- Four posts carry the upper half of a robot's cabinet. We need 4,000 a year.
- Each stands on an aluminium floor plate and holds up an aluminium shelf, both 4.76 thick. Clear height between them: 267.9.
- Datum: the floor plate's top, on the post's axis.
- A bay liner's side is 15 inboard of the axis; the outer skin's inner face is 22 outboard.
- The skin has a screw boss level with the axis, 41 up. The post must let the skin be drawn to it there, by someone working from inside the bay.
- Loads: 100 N down each, and 15 N sideways at the top when a guest pushes the cabinet.

Standard 20 x 20 slotted profile fits the 37 mm between liner and skin, with 5 free inside and 12 outside. It is sawn to 267.9, and its 4.2 core is ready for tapping, so each end gets an M5 thread 14 deep without drilling. No tool has to be paid for.

The sideways 15 N, with both ends held, bends the post by 15 x 268/2 = 2 N m. Over half its width, 10 mm, that asks 200 N of the end screw, which an M5 takes easily.

A 4.5 hole runs right across, 41 above the lower end. A long screw from inside the bay passes through it and a spacer, into the skin's boss. Both ends are square to the axis, since they set the shelf's height and level.

The part in FreeCAD (millimetres):

```python
"""Lower upright."""

import FreeCAD as App
import Part
from FreeCAD import Vector

PLATE = 4.76
CLEAR = {3: 3.4, 4: 4.5, 5: 5.5, 6: 6.6}  # clearance holes by thread
DOOR_MID = 580
FLOOR_Z = 305
FLOOR_TOP = FLOOR_Z + PLATE
SHELF_Z = DOOR_MID - PLATE / 2
PROFILE = 20
GROOVE, GROOVE_LIP, GROOVE_W, GROOVE_DEEP, CORE_D = 5, 1.8, 11.4, 6.3, 4.2  # 20 x 20 profile with slot 5
STAY_Z = 41


def peg(at, way, length, d):
    """A pin that starts at d across."""
    return Part.makeCylinder(d / 2, length, Vector(*at), Vector(*way))


def profile_outline():
    """The upright's section: a square with a T-slot in each side."""
    face, web = PROFILE / 2, 1.1
    half = [(face, GROOVE / 2), (face - GROOVE_LIP, GROOVE / 2), (face - GROOVE_LIP, GROOVE_W / 2), (GROOVE_W / 2 + web, GROOVE_W / 2), (face - GROOVE_DEEP, face - GROOVE_DEEP - web)]
    side = [(face, 1 - face), *[(x, -y) for x, y in half], *half[::-1], (face, face - 1)]
    return [Vector(c * x - s * y, s * x + c * y, 0) for c, s in ((1, 0), (0, 1), (-1, 0), (0, -1)) for x, y in side]


LOWER_UPRIGHT_L = SHELF_Z - FLOOR_TOP
UPRIGHT_TAP = 14
length = LOWER_UPRIGHT_L

outline = profile_outline()
section = Part.Face(Part.makePolygon(outline + outline[:1]))
bar = section.extrude(Vector(0, 0, length))
bar = bar.cut(peg((0, 0, 0), (0, 0, 1), length, CORE_D))
bar = bar.cut(peg((0, 0, 0), (0, 0, 1), UPRIGHT_TAP, 5))
bar = bar.cut(peg((0, 0, length), (0, 0, -1), UPRIGHT_TAP, 5))
bar = bar.cut(peg((0, -PROFILE, STAY_Z), (0, 1, 0), 2 * PROFILE, CLEAR[4]))

result = bar
Part.show(result)
```
